The cap closes the rod end of an electric cylinder, guides the rod and takes the blow if the piston overruns. Datum: the barrel's end face, outwards positive, mm.

The barrel is 95 square with corner radius 8. It has an 80 bore, an 81 register 8 deep and M10 threads 23 deep at (±36, ±36), for M10 × 40 screws. The 40 mm rod runs in a bronze bush 50 outside and 25 long, and past a press-in wiper 48 × 5.

Inside stands a polyurethane ring, 75 × 65 × 40, with its outer end at −7. It must not buckle sideways when squeezed. It may give 18 mm, and then the piston must meet metal. At that point the piston's 50 mm hub reaches +1. The blow is up to 23 kN.

Dust settles on the cap, and hands touch it. 240 a year.

Rod, barrel and buffer must share an axis, so the spigot and the bush's seat are turned in one chucking. The blank is sawn from 95 mm square extrusion in 6061-T6, so the outside already matches the barrel.

A 60 mm boss reaches 29 mm into the barrel. It keeps the buffer from folding inwards, and its end is the metal stop: the buffer's free face lies at −47, and 18 mm of give brings the piston to −29. The boss is bored to 52 for the piston's hub, down to +4, which leaves 3 mm beyond the hub's last position.

The bush sits from 4 to 29. The wiper has its own round boss, 70 across and 5 high, above the 32 mm block, so the bush can keep its full length.

Four M10 screws share the blow: 5.75 kN each, or 99 MPa on 58 mm². Their heads sink 11 deep. The top edge is broken by 0.3 for the hands.

CAD program (CadQuery, mm):

```python
"""Front cap."""

import cadquery as cq

CLEAR = {3: 3.4, 4: 4.5, 5: 5.5, 6: 6.6, 8: 9, 10: 11}
COUNTERBORE = {4: (8, 4.5), 6: (11, 6.5), 8: (14, 8.5), 10: (17, 11)}  # across, deep
LEAD_IN = 0.5
EDGE_BREAK = 0.3  # on cut edges that a hand or a cable meets
REGISTER_FIT = 0.08
CAGE_T = 14
HEAD_Z = 244
BARREL_W, BARREL_R = 95, 8
HOUSING_L, BARREL_L, CAP_L = 71, 380, 32
HOUSING_Z = HEAD_Z + CAGE_T
BARREL_Z = HOUSING_Z + HOUSING_L
CAP_Z = BARREL_Z + BARREL_L
BOSS_D, BOSS_H = 70, 5
PORT_SQUARE = 72
PORT_M = 10
REGISTER_D, REGISTER_H = 81, 8
BUFFER_BORE = 65
BUFFER_T = 40
BUFFER_GIVE = 18
BUFFER_BOSS_D = 60  # boss and bore guide the buffer, which fills 92 % of the room between them at most
FRONT_BUFFER_Z = CAP_Z - REGISTER_H + 1 - BUFFER_T
PISTON_HUB_D = 50
ROD_D = 40
BUSH_D, BUSH_L, BUSH_Z, WIPER_D = 50, 25, 4, 48

CAP_BUFFER_Z = FRONT_BUFFER_Z + BUFFER_T - CAP_Z
CAP_BOTTOM = CAP_BUFFER_Z - BUFFER_T + BUFFER_GIVE


def cylinder(diameter, bottom, top):
    return cq.Workplane("XY", origin=(0, 0, bottom)).circle(diameter / 2).extrude(top - bottom)


# square flange with its counterbored screw holes
flange = (
    cq.Workplane("XY")
    .rect(BARREL_W, BARREL_W)
    .extrude(CAP_L)
    .edges("|Z")
    .fillet(BARREL_R)
    .faces(">Z")
    .edges()
    .chamfer(EDGE_BREAK)
    .faces(">Z")
    .workplane(origin=(0, 0, CAP_L))
    .rarray(PORT_SQUARE, PORT_SQUARE, 2, 2)
    .cboreHole(CLEAR[PORT_M], *COUNTERBORE[PORT_M])
)

# register, and the buffer's boss below the low cone that centres it
register_r = (REGISTER_D - REGISTER_FIT) / 2
foot_r = (BUFFER_BORE - 0.2) / 2
boss_r = BUFFER_BOSS_D / 2
spigot = (
    cq.Workplane("XZ")
    .polyline([
        (0, 0),
        (register_r, 0),
        (register_r, CAP_BUFFER_Z + LEAD_IN),
        (register_r - LEAD_IN, CAP_BUFFER_Z),
        (foot_r, CAP_BUFFER_Z),
        (foot_r, CAP_BUFFER_Z - 1),
        (boss_r, CAP_BUFFER_Z - 1 - (foot_r - boss_r)),
        (boss_r, CAP_BOTTOM),
        (0, CAP_BOTTOM),
    ])
    .close()
    .revolve(360, (0, 0), (0, 1))
)

# inside: piston hub, bush, rod and wiper
body = (
    flange
    .union(spigot)
    .union(cylinder(BOSS_D, CAP_L, CAP_L + BOSS_H))
    .cut(cylinder(PISTON_HUB_D + 2, CAP_BOTTOM, BUSH_Z))
    .cut(cylinder(BUSH_D, BUSH_Z, BUSH_Z + BUSH_L))
    .cut(cylinder(ROD_D + 1, BUSH_Z + BUSH_L, CAP_L))
    .cut(cylinder(WIPER_D, CAP_L, CAP_L + BOSS_H))
)

# lead-ins at both ends and at the bush's mouth
body = body.faces("<Z or >Z").edges().chamfer(LEAD_IN)
result = (
    body.edges("%CIRCLE")
    .filter(lambda e: abs(e.Center().z - BUSH_Z) < 0.01 and abs(e.radius() - BUSH_D / 2) < 0.01)
    .chamfer(LEAD_IN)
)
```
